Four hundred a year are needed of a holder that carries a slim thread gauge on the end of a small spindle and lets it be changed with two spanners. The spindle ends in an 11 mm collar and, below it, a tail 7.98 mm in diameter and 13 mm long, with a flat 3.5 mm from the axis centred 7 mm below the collar. The gauge's 2.5 mm shank sits in a standard ER8 collet (8° a side, 8 mm at the mouth) with an M10 x 0.75 nut. Torque reaches 0.6 N m in both directions and the push 30 N; tightening the nut must not load the gearbox above.

Bore, taper and thread must share one axis, so this is a turned part. C45 steel gives the collet's taper and the fine thread a harder seat than aluminium would, and blackening protects it.

The upper bore is 8 mm and 14 mm deep, 1 mm more than the tail, so that the holder seats on the collar. An M4 set screw 7 mm down presses on the flat. At 0.6 N m the shaft's surface carries 0.6 / 0.004 = 150 N. A body of 22 mm leaves 7 mm of wall for that thread.

The nose is 13 mm long, with the M10 x 0.75 thread outside and the 8° taper, 10 mm deep, inside. The thread relief of 8.8 mm carries the whole torque: round the 5.2 mm through hole it sees 5 MPa from 0.6 N m.

Two flats 19 mm apart and 9 mm long take a spanner against the nut, so its torque stays in the holder.

CAD program (CadQuery, mm):

```python
"""Gauge holder."""

import math
import cadquery as cq

LEAD_IN = 0.5
SHAFT_D = 8
HOLDER_D, HOLDER_L, HOLDER_NOSE, HOLDER_BORE_L, HOLDER_SCREW_Z = 22, 19, 13, 14, -7
HOLDER_HOLE, HOLDER_BEVEL, NOSE_RELIEF, HOLDER_FLATS = 5.2, 2, (8.8, 2), (19, 9)
COLLET_D = 8
COLLET_L = 10
COLLET_TAPER = 8
COLLET_M = 10
COLLET_SMALL = COLLET_D - 2 * COLLET_L * math.tan(math.radians(COLLET_TAPER))


def turned(outline):
    """Revolves (diameter, z) corners about z."""
    half = cq.Workplane("XZ").polyline([(d / 2, z) for d, z in outline]).close()
    return half.revolve(360, (0, 0, 0), (0, 1, 0))


nose, relief = -HOLDER_L - HOLDER_NOSE, -HOLDER_L - NOSE_RELIEF[1]
part = turned([(0, 0), (HOLDER_D - 2 * LEAD_IN, 0), (HOLDER_D, -LEAD_IN), (HOLDER_D, HOLDER_BEVEL - HOLDER_L), (HOLDER_D - 2 * HOLDER_BEVEL, -HOLDER_L),
               (NOSE_RELIEF[0], -HOLDER_L), (NOSE_RELIEF[0], relief), (COLLET_M, relief), (COLLET_M, nose + LEAD_IN), (COLLET_M - 2 * LEAD_IN, nose),
               (COLLET_D, nose), (COLLET_SMALL, nose + COLLET_L), (0, nose + COLLET_L)])  # ER8 seat
part = (
    part.faces(">Z").workplane(origin=(0, 0, 0)).hole(HOLDER_HOLE)
    .faces(">Z").workplane(origin=(0, 0, 0)).hole(SHAFT_D, HOLDER_BORE_L)
    .faces(">Z").edges(cq.selectors.RadiusNthSelector(0)).chamfer(LEAD_IN)
)

# A thread at its major diameter
screw = cq.Workplane("YZ", origin=(0, 0, HOLDER_SCREW_Z)).circle(4 / 2).extrude(HOLDER_D)

# a spanner holds the spindle here against the collet nut
flats = (
    cq.Workplane("XY", origin=(0, 0, -HOLDER_L))
    .rarray(1, HOLDER_FLATS[0] + HOLDER_D, 1, 2)
    .rect(HOLDER_D, HOLDER_D)
    .extrude(HOLDER_FLATS[1])
)

result = part.cut(screw).cut(flats)
```
